Rear end cap of a small stepper motor. x and y run from the shaft's axis, z inward from the outer face.

- Stator: 42 mm square, 26.16 mm bore, seated at z 7.5. Pegs, 1.5 x 0.25 mm, stand out at (18.3, −11.3) and its quarter turns. Rotor air gap: 0.08 mm.
- Bearing: 16 mm, z 2.5 to 7.5, sliding, over 1.2 mm of washer and shim; 20 N axial, 14 N sideways.
- M3 ties on a 31 mm square; 5 mm hexagon heads seat at z 1.
- Winding: 13.9 mm radius to a 37 mm octagon, out to z 2.2.
- Passages: 12 mm on the axis, a 4 mm square header at (−15.3, −6.6), a 2 mm peg at (0, −16).
- Two M3 screws enter the +x side 3 mm, at y ±8, z 3.75. Neither they nor chips may reach the winding, which leaves gaps there 5.3 mm wide, in to x 14.8 and z 6.7.
- 100 °C. 10,000 a year.

Two things need care here: a true bearing seat and side screws right beside live copper.

The cap is die-cast in A380 and turned. A 26.14 mm spigot fits the stator bore, and the 16.02 mm bearing seat is cut true to it. The seat's shoulder lies at z 1.3, which leaves the 1.2 mm for washer and shim.

The side holes are blind, with 3.5 mm of thread and 4.25 mm of full drilling. Each ends in a cast lug 4.4 mm wide, whose nose follows the drill's point and keeps 0.6 mm of metal beyond it. The lugs are drafted down to the floor, so the die needs no slide.

The winding pocket has a 1.5 mm floor, pierced by a 6 mm window for the header and a 2.1 mm hole for the peg. Counterbores 6 mm wide and 1 mm deep take the tie heads. Four shallow drill sinks in the seat clear the stator's pegs, which would otherwise hold the cap off by 0.25 mm.

The part in build123d (millimetres):

```python
"""Rear cap."""

import math
from build123d import *

FRAME = 42  # NEMA 17
CORNER = 4
BOLT_SQUARE = 31
PILOT_D = 22
EDGE = 0.3  # lead-in chamfers
SHEET = 0.5
STATOR_SHEETS = 54
POLES = 8
TIE_HOLE = 3.2
STATOR_LOCK_AT, ROTOR_LOCK_AT = (18.3, 11.3), (5, 5)
ROTOR_D = 26
AIR_GAP = 0.08
CORE_SHEETS = 22
MAGNET_T = 2
SEAT_PLAY = 0.02
COLLAR_L = 1.5
BEARING_D = 16
BEARING_W = 5
WAVE_HIGH = 0.9
SHIM_T = 0.3
PHASE_AT = (-15.3, 6.6)
CAP_L = 7.5
DRAFT_OUT, DRAFT_IN = 1.5, 3  # die castings
STOCK = 0.4  # on cast faces that are turned
REAR_FLOOR = 1.5
POCKET_AT = 19.1
POCKET_R = 1.5
ROOT_R = 0.8
SMALL_ROOT_R = 0.5
SPIGOT_H, SPIGOT_PLAY = 0.8, 0.02
REAR_BORE = 12
TIE_SEAT_D, TIE_SEAT_DEEP = 6, 1  # the phase header's window has the same diameter
SIDE_HOLE_D, SIDE_HOLE_APART, SIDE_HOLE_SINK = 3, 16, 3.6
SIDE_TAP_DEEP, SIDE_DRILL_DEEP, DRILL_POINT = 3.5, 4.25, 118  # blind: a screw stops on metal
LUG_R = 2.2
LUG_FLOOR = 0.6
LOCK_SINK_D, LOCK_SINK_DEEP = 2, 0.5  # for the last stator sheet's pegs
CARRIER_FOOT_AT = 16
CLOCK_HOLE = 2.1
HALF = FRAME / 2
BORE_D = ROTOR_D + 2 * AIR_GAP
SPIGOT_D = BORE_D - SPIGOT_PLAY
SEAT_D = BEARING_D + SEAT_PLAY
POLE_PITCH = 360 / POLES
STACK = STATOR_SHEETS * SHEET
CORE_L = CORE_SHEETS * SHEET
ROTOR_L = 2 * CORE_L + MAGNET_T
STATOR_END = CAP_L + STACK
MOTOR_END = STATOR_END + CAP_L
ROTOR_Z = CAP_L + (STACK - ROTOR_L) / 2
REAR_BEARING_Z = ROTOR_Z + ROTOR_L + COLLAR_L
REAR_SHOULDER = MOTOR_END - REAR_BEARING_Z - BEARING_W - WAVE_HIGH - SHIM_T
CLOCK_AT = (0, CARRIER_FOOT_AT)
ON_BASE = (Align.CENTER, Align.CENTER, Align.MIN)
HANGING = (Align.CENTER, Align.CENTER, Align.MAX)


def slope(degrees):
    return math.tan(math.radians(degrees))


def turned(point, degrees):
    c, s = math.cos(math.radians(degrees)), math.sin(math.radians(degrees))
    return (point[0] * c - point[1] * s, point[0] * s + point[1] * c)


def row(count, pitch):
    return [(k - (count - 1) / 2) * pitch for k in range(count)]


STATOR_LOCKS, ROTOR_LOCKS = ([turned(place, 90 * k) for k in range(4)] for place in (STATOR_LOCK_AT, ROTOR_LOCK_AT))


def square(size, corner, radius=0, z=0):
    """The frame's outline: a square with cut corners."""
    with BuildSketch(Plane.XY.offset(z)) as outline:
        Rectangle(size, size)
        chamfer(outline.vertices(), corner)
        if radius:
            fillet(outline.vertices(), radius)
    return outline.sketch


def lathed(points):
    """A body of revolution about z from (radius, z) points."""
    with BuildPart() as body:
        with BuildSketch(Plane.XZ):
            Polygon(*points, align=None)
        revolve(axis=Axis.Z)
    return body.part.solid()


SIDE_WALL = HALF - (CAP_L / 2 + STOCK) * slope(DRAFT_OUT)
LUG_TIP = SIDE_WALL - SIDE_DRILL_DEEP - (SIDE_HOLE_D - 0.5) / 2 / slope(DRILL_POINT / 2) - LUG_FLOOR


def lug_plan(play=0):
    """Half the outline of a lug about the x axis; its nose follows the drill's point."""
    r, tip = LUG_R + play, LUG_TIP - play
    return [(HALF, 0), (HALF, r), (tip + r / slope(DRILL_POINT / 2), r), (tip, 0)]


def lug_outline(play=0):
    with BuildSketch() as outline:
        Polygon(*lug_plan(play), align=None)
        mirror(about=Plane.XZ)
    return outline.sketch


def side_lug():
    """Round toward the coils, and drafted from its axis down to the cap's floor."""
    with BuildPart() as lug:
        with BuildSketch():
            Polygon(*lug_plan(), align=None)
        revolve(axis=Axis.X, revolution_arc=180)
        extrude(lug_outline(), amount=CAP_L / 2, dir=(0, 0, -1), taper=-DRAFT_OUT)
    return lug.part


def cap_pocket(floor, lugs):
    """The octagonal room for the end windings, round the bearing boss."""
    with BuildPart() as pocket:
        with BuildSketch(Plane.XY.offset(CAP_L + STOCK)) as mouth:
            RegularPolygon(POCKET_AT, POLES, major_radius=False, rotation=POLE_PITCH / 2)
            fillet(mouth.vertices(), POCKET_R)
        deep = CAP_L + STOCK - floor
        extrude(amount=-deep, taper=DRAFT_IN)
        boss = SPIGOT_D / 2 + STOCK - EDGE / 2
        with Locations((0, 0, floor)):
            Cone(boss + deep * slope(DRAFT_IN), boss, deep, align=ON_BASE, mode=Mode.SUBTRACT)
        fillet(pocket.edges().group_by(Axis.Z)[0], ROOT_R)
        if lugs:
            with Locations(*[(0, y, CAP_L / 2) for y in row(2, SIDE_HOLE_APART)]):
                add(side_lug(), mode=Mode.SUBTRACT)
    return pocket.part


def cap_core(shoulder, bore, face):
    """The cast bearing pocket and shaft hole, before they are bored."""
    top, seat, hole = CAP_L + SPIGOT_H + STOCK, BEARING_D / 2 - EDGE, bore / 2 - EDGE
    step = shoulder + STOCK
    with BuildPart() as core:
        with BuildSketch(Plane.XZ) as profile:
            Polygon((0, face - STOCK), (hole - (step - face + STOCK) * slope(DRAFT_IN), face - STOCK), (hole, step),
                    (seat - (top - step) * slope(DRAFT_IN), step), (seat, top), (0, top), align=None)
            fillet(profile.vertices().sort_by(Axis.X)[-2], ROOT_R)
        revolve(axis=Axis.Z)
    return core.part


def cap_casting(floor, shoulder, bore, pilot):
    with BuildPart() as casting:
        extrude(square(FRAME, CORNER, z=CAP_L + STOCK), amount=-(CAP_L + 2 * STOCK), taper=DRAFT_OUT)
        add(cap_pocket(floor, lugs=not pilot), mode=Mode.SUBTRACT)
        boss = SPIGOT_D / 2 + STOCK - EDGE / 2
        with Locations((0, 0, CAP_L + STOCK)):
            Cone(boss, boss - SPIGOT_H * slope(DRAFT_IN), SPIGOT_H, align=ON_BASE)
        if pilot:
            with Locations((0, 0, -STOCK)):
                Cone(PILOT_D / 2 + EDGE, PILOT_D / 2 + STOCK, pilot, align=HANGING)
            fillet(casting.edges().filter_by(GeomType.CIRCLE).filter_by_position(Axis.Z, -STOCK - EDGE, 0), SMALL_ROOT_R)
        add(cap_core(shoulder, bore, -pilot), mode=Mode.SUBTRACT)
    return casting.part


def cap_seat_cut():
    """What the lathe takes from the stator side: seat and spigot."""
    r, top = SPIGOT_D / 2, CAP_L + SPIGOT_H
    return lathed([(FRAME, CAP_L), (r, CAP_L), (r, top - EDGE), (r - EDGE, top), (0, top), (0, top + 1), (FRAME, top + 1)])


def cap_bore_cut(steps):
    """The bearing seat with its lead-in, then the given steps toward the outer face."""
    r, top = SEAT_D / 2, CAP_L + SPIGOT_H
    return lathed([(0, top), (r + EDGE, top), (r, top - EDGE), (r, steps[0][1]), *steps, (0, steps[-1][1])])


REAR_CASTING = (REAR_FLOOR, REAR_SHOULDER, REAR_BORE, 0)
PHASE_WINDOW, CLOCK_SEAT, *LOCK_SINKS = [(x, -y) for x, y in (PHASE_AT, CLOCK_AT, *STATOR_LOCKS)]  # the rear cap is fitted turned over about x


def drilled(d, deep):
    """What a twist drill takes, down from z = 0."""
    return lathed([(0, 0), (d / 2, 0), (d / 2, -deep), (0, -deep - d / 2 / slope(DRILL_POINT / 2))])


with BuildPart() as cap:
    add(cap_casting(*REAR_CASTING))
    add(cap_seat_cut(), mode=Mode.SUBTRACT)
    Cylinder(FRAME, 1, align=HANGING, mode=Mode.SUBTRACT)
    add(cap_bore_cut([(REAR_BORE / 2, REAR_SHOULDER), (REAR_BORE / 2, 0)]), mode=Mode.SUBTRACT)
    with Locations(Plane.XY.reverse()), GridLocations(BOLT_SQUARE, BOLT_SQUARE, 2, 2):
        CounterBoreHole(TIE_HOLE / 2, TIE_SEAT_D / 2, TIE_SEAT_DEEP, CAP_L)
    with Locations(PHASE_WINDOW):
        Cylinder(TIE_SEAT_D / 2, REAR_FLOOR + ROOT_R, align=ON_BASE, mode=Mode.SUBTRACT)
    with Locations(CLOCK_SEAT):
        Cylinder(CLOCK_HOLE / 2, REAR_FLOOR + ROOT_R, align=ON_BASE, mode=Mode.SUBTRACT)
    with Locations((0, 0, CAP_L)), Locations(*LOCK_SINKS):
        add(drilled(LOCK_SINK_D, LOCK_SINK_DEEP), mode=Mode.SUBTRACT)
    with Locations(Plane.YZ.offset(SIDE_WALL)), Locations(*[(y, CAP_L / 2) for y in row(2, SIDE_HOLE_APART)]):
        CounterSinkHole(SIDE_HOLE_D / 2, SIDE_HOLE_SINK / 2, SIDE_TAP_DEEP, counter_sink_angle=90)  # M3
        add(drilled(SIDE_HOLE_D - 0.5, SIDE_DRILL_DEEP), mode=Mode.SUBTRACT)

result = cap.part
```
